We need the upright block of a probe positioner. It slides sideways (y) on a saddle and carries a vertical slide on its front. Datum: saddle top, middle of the slide; x forward, z up.

- Below: two roller bars, 8 x 8 x 68 mm, grooved faces at x = ±19.8, tops at z = 8.6, M2.5 screws at y = 0 and ±22.2. The rear bar is pushed forward to preload it. Between the two stand the saddle's own bars, grooved faces at x = ±18.8, under covers whose screw heads reach z = 10.7.
- Drive nut: 10 mm long in y, centred, top at z = 12, M2.5 screws at x = 3.2 and 8.1.
- Front, at x = 31.8: two 54 mm bars seated 0.6 mm ahead, z = 3 to 57, grooved faces at y = ±13.7, 6.5 mm deep, M2 screws at z = 13, 30 and 47. Their nut needs a channel 8 mm wide at y = 2.4, 2 mm deep.
- On top, z = 57: a knob block, M2.5 at x = 28.8, y = ±10.2.
- Both sides: an end plate, M3 at x = ±24.1, z = 14, and an M4 cable clamp pulling 15 N.

Keep it light. Clean-room air; 300 a year.

Two slides at right angles have to stay square, so I make both seats in one solid block of 6061-T6, milled and black anodised. There is no joint between them to shift.

The body is 70.6 mm front to back and 68 mm wide, and starts 0.6 mm above the saddle. Behind the vertical slide little is needed, so the back slopes at 45° from z = 20.3 up to the top. That removes 36.7² / 2 × 68 mm³, about 0.12 kg. The rear wall below the slope stays upright and 10.7 mm thick, which gives three preload screws their thread.

The rear bar's seat is 0.3 mm deeper than the bar, so the bar can be backed off. A groove 10.04 mm wide in the roof squares the 10 mm drive nut. On the front, a land 2.5 mm high stands between the two bars and locates their backs. The M4 cable holes are 16 mm from front and top, on both sides, so the user can pick either.

The model, in CadQuery:

```python
"""Wedge."""

import math
import cadquery as cq

GAP = 0.6  # between a bed and its carriage; the inner ways stand on a pad of this height
WEDGE_W, WEDGE_H, WEDGE_KNEE, WEDGE_SLOPE = 68, 57, 20.3, 45
WEDGE_REAR, WEDGE_FRONT = 38.8, 31.8  # from the middle of the Y slide
WEDGE_BROW = (WEDGE_H - WEDGE_KNEE) / math.tan(math.radians(WEDGE_SLOPE)) - WEDGE_REAR
CABLE_HOLE, CABLE_HOLE_DEPTH, CABLE_HOLE_SINK = 16, 8, 0.4  # M4 for a cable clamp, from the wedge's front and top
Z_BED_L = 54  # down from the wedge's top
WAY_GAP = 1
WAY_SCREW_HOLD = 4.7
PRELOAD_THREAD = 7
PRELOAD_ROOM = 0.3  # behind the outer way that the preload screws set, so that it can be backed off
PLATE_SCREW_HOLD = 5.3
WEDGE_PLATE_SCREW = (24.1, 14)
BLOCK_SCREW_PITCH = 20.4
BLOCK_SCREW_HOLD = 4.6
NUT_W = 7.4
NUT_L = 10
NUT_CLEAR = 0.3
NUT_SCREWS = (-3.2, -8.1)
NUT_SCREW_HOLD = 4
NUT_TOP, NUT_SEAT_L, NUT_FIT = 12, 32, 0.04  # a close groove in its carriage squares each drive nut to the screw
SCREW_PITCH = {2: 0.4, 2.5: 0.45, 3: 0.5, 4: 0.7}
PRELOAD_CLEARANCE = 3.4
SIDES = (-1, 1)
DOWN = (0, 0, -1)

# The Y slide's section, whose carriage is the wedge
Y_WAY_FACE, Y_WAY_W, Y_WAY_H = 18.8, 8, 8  # the grooved face of the inner ways
Y_WAY_HOLES = 4  # from the grooved face
Y_CEILING = 11
Y_HOLE_COUNT, Y_HOLE_PITCH = 3, 22.2
Y_POCKET = Y_WAY_FACE + WAY_GAP + Y_WAY_W
Y_WAY_TOP = GAP + Y_WAY_H

# The Z slide's section, whose bed is on the wedge's front
Z_WAY_FACE, Z_WAY_W = 13.7, 6.5
Z_WAY_HOLES = 3.3
Z_LAND_H, Z_CHANNEL_FLOOR = 2.5, -2
Z_LEAD_Y = 2.4
Z_HOLE_COUNT, Z_HOLE_PITCH = 3, 17
Z_BLOCK_SCREW = -3
Z_BED = cq.Plane(origin=(WEDGE_FRONT, 0, WEDGE_H), xDir=DOWN, normal=(1, 0, 0))


def tap(places, d, hold):
    """Thread and core hole, at each point of a workplane, for a screw that enters by hold."""
    pitch = SCREW_PITCH[d]
    core = d - pitch
    thread_depth, core_depth = hold + 1.5 * pitch, hold + 3.5 * pitch
    hole = (
        cq.Workplane("XZ")
        .polyline([
            (0, 0),
            (d / 2, 0),
            (d / 2, -thread_depth),
            (core / 2, -thread_depth),
            (core / 2, -core_depth),
            (0, -core_depth - 0.3 * core),
        ])
        .close()
        .revolve(360, (0, 0), (0, 1))
        .val()
    )
    return places.eachpoint(lambda loc: hole.moved(loc), True)


def facing_down(z):
    return cq.Workplane(cq.Plane(origin=(0, 0, z), xDir=(1, 0, 0), normal=DOWN))


wedge = (
    cq.Workplane("XZ")
    .polyline([
        (-WEDGE_REAR, GAP),
        (WEDGE_FRONT, GAP),
        (WEDGE_FRONT, WEDGE_H),
        (WEDGE_BROW, WEDGE_H),
        (-WEDGE_REAR, WEDGE_KNEE),
    ])
    .close()
    .extrude(WEDGE_W / 2, both=True)
)

# Channel and seats for the outer ways
seats = (
    cq.Workplane("XY")
    .center(-PRELOAD_ROOM / 2, 0)
    .rect(2 * Y_POCKET + PRELOAD_ROOM, WEDGE_W)
    .extrude(Y_WAY_TOP)
)
channel = cq.Workplane("XY").rect(2 * (Y_WAY_FACE + WAY_GAP), WEDGE_W).extrude(Y_CEILING)
wedge = wedge.cut(seats).cut(channel)

way_holes = facing_down(Y_WAY_TOP).rarray(
    2 * (Y_WAY_FACE + WAY_GAP + Y_WAY_HOLES), Y_HOLE_PITCH, 2, Y_HOLE_COUNT
)
wedge = wedge.cut(tap(way_holes, 2.5, WAY_SCREW_HOLD))

# The nut's groove across the channel's roof
groove = (
    cq.Workplane("XY", origin=(0, 0, Y_CEILING))
    .slot2D(NUT_SEAT_L, NUT_L + NUT_FIT)
    .extrude(NUT_TOP - Y_CEILING)
)
nut_holes = facing_down(NUT_TOP).pushPoints([(-y, 0) for y in NUT_SCREWS])
wedge = wedge.cut(groove).cut(tap(nut_holes, 2.5, NUT_SCREW_HOLD))

# Preload holes in the rear face
wall = WEDGE_REAR - Y_POCKET
preload = cq.Workplane("YZ", origin=(-WEDGE_REAR, 0, GAP + Y_WAY_H / 2)).rarray(
    Y_HOLE_PITCH, 1, Y_HOLE_COUNT, 1
)
wedge = wedge.cut(preload.circle(3 / 2).extrude(wall, combine=False))
wedge = wedge.cut(preload.circle(PRELOAD_CLEARANCE / 2).extrude(wall - PRELOAD_THREAD, combine=False))

# Pad and locating land for the inner ways, and the nut's channel
pad = cq.Workplane(Z_BED).center(Z_BED_L / 2, 0).rect(Z_BED_L, 2 * Z_WAY_FACE).extrude(GAP)
land = (
    cq.Workplane(Z_BED)
    .center(Z_BED_L / 2, 0)
    .rect(Z_BED_L, 2 * (Z_WAY_FACE - Z_WAY_W))
    .extrude(Z_LAND_H)
)
# It runs right down to the block's underside, so that a key from below reaches the screw in the lead screw's tip, which holds the travel stop.
nut_channel = (
    cq.Workplane(Z_BED)
    .workplane(offset=Z_CHANNEL_FLOOR)
    .center(WEDGE_H / 2, Z_LEAD_Y)
    .rect(WEDGE_H, NUT_W + 2 * NUT_CLEAR)
    .extrude(Z_LAND_H - Z_CHANNEL_FLOOR)
)
wedge = wedge.union(pad).union(land).cut(nut_channel)

bed_way_holes = (
    cq.Workplane(Z_BED)
    .workplane(offset=GAP)
    .center(Z_BED_L / 2, 0)
    .rarray(Z_HOLE_PITCH, 2 * (Z_WAY_FACE - Z_WAY_HOLES), Z_HOLE_COUNT, 2)
)
wedge = wedge.cut(tap(bed_way_holes, 2, WAY_SCREW_HOLD))

block_holes = cq.Workplane("XY", origin=(WEDGE_FRONT + Z_BLOCK_SCREW, 0, WEDGE_H)).rarray(
    1, BLOCK_SCREW_PITCH, 1, 2
)
wedge = wedge.cut(tap(block_holes, 2.5, BLOCK_SCREW_HOLD))

# End plates' and cable clamps' holes
across, up = WEDGE_PLATE_SCREW
for side in SIDES:
    end = cq.Plane(origin=(0, side * WEDGE_W / 2, 0), xDir=(-side, 0, 0), normal=(0, side, 0))
    plate_holes = cq.Workplane(end).pushPoints([(-across, up), (across, up)])
    cable_hole = cq.Workplane(end).pushPoints([(-side * (WEDGE_FRONT - CABLE_HOLE), WEDGE_H - CABLE_HOLE)])
    wedge = wedge.cut(tap(plate_holes, 3, PLATE_SCREW_HOLD))
    wedge = wedge.cut(tap(cable_hole, 4, CABLE_HOLE_DEPTH))

wedge = (
    wedge.faces("<Y or >Y")
    .edges("%CIRCLE")
    .edges(cq.selectors.RadiusNthSelector(-1))
    .chamfer(CABLE_HOLE_SINK)
)

result = wedge
```
